The flat cable stack that feeds a moving gantry rolls in a loop. Each of its two ends has to be held so that no pull reaches the connectors.

- The stack ends in a moulded sleeve with a neck 91.8 mm wide, 23.8 mm high and 20.2 mm long, between shoulders 98 mm wide
- One end lies on a 2 mm sheet. The other hangs under a 4 mm floor, with an 18.5 mm spacer between
- Both supports have 4.5 mm holes 50 mm either side of the stack's middle; M4 screws come through them from the far side and reach 7.5 to 8 mm past the seat
- The hanging end is accelerated at 20 m/s²
- Clean room; 80 pieces a year

The sleeve's neck sets the inside: a tunnel 92 x 24 mm, 0.2 mm larger than the neck each way. At 20 mm wide, the clamp fits between the shoulders, which are 6 mm wider than the tunnel and bear on its legs when the cable pulls.

The screws arrive from the far side of the support, so the legs carry blind M4 threads, 10 mm deep, in their feet. That takes the 8 mm that the screws reach and leaves the clamp's top free of heads. Each leg is 8 mm thick, which leaves 2 mm beside the thread. The roof is 8 mm thick too.

It is milled from aluminium plate with the tunnel up, then turned over and faced, and anodised black. The same piece serves standing and hanging.

The model, in FreeCAD:

```python
"""Y clamp."""

import FreeCAD as App
import Part
from FreeCAD import Vector

PITCH = {3: 0.5, 4: 0.7, 5: 0.8, 6: 1, 8: 1.25, 10: 1.5, 16: 2}
Y_STACK = 24
CLAMP_LEG = 8
Y_SPAN = 92
Y_CLAMP_W = 20


def drilled(shape, places, d, depth):
    return shape.cut([Part.makeCylinder(d / 2, depth, p) for p in places])


def tapped(shape, places, m, depth):
    """A blind thread, with its core hole three pitches deeper. A thread that goes through is drilled at its size."""
    pitch = PITCH[m]
    shape = drilled(shape, places, m, depth)
    return drilled(shape, places, m - pitch, depth + 3 * pitch)


def clamp_screws(span):
    return [Vector(0, s * (span + CLAMP_LEG) / 2, 0) for s in (-1, 1)]


length = Y_SPAN + 2 * CLAMP_LEG
clamp = Part.makeBox(Y_CLAMP_W, length, Y_STACK + 8, Vector(-Y_CLAMP_W / 2, -length / 2, 0))
clamp = clamp.cut(Part.makeBox(Y_CLAMP_W, Y_SPAN, Y_STACK, Vector(-Y_CLAMP_W / 2, -Y_SPAN / 2, 0)))
clamp = tapped(clamp, clamp_screws(Y_SPAN), 4, 10)

result = clamp.removeSplitter()
Part.show(result)
```
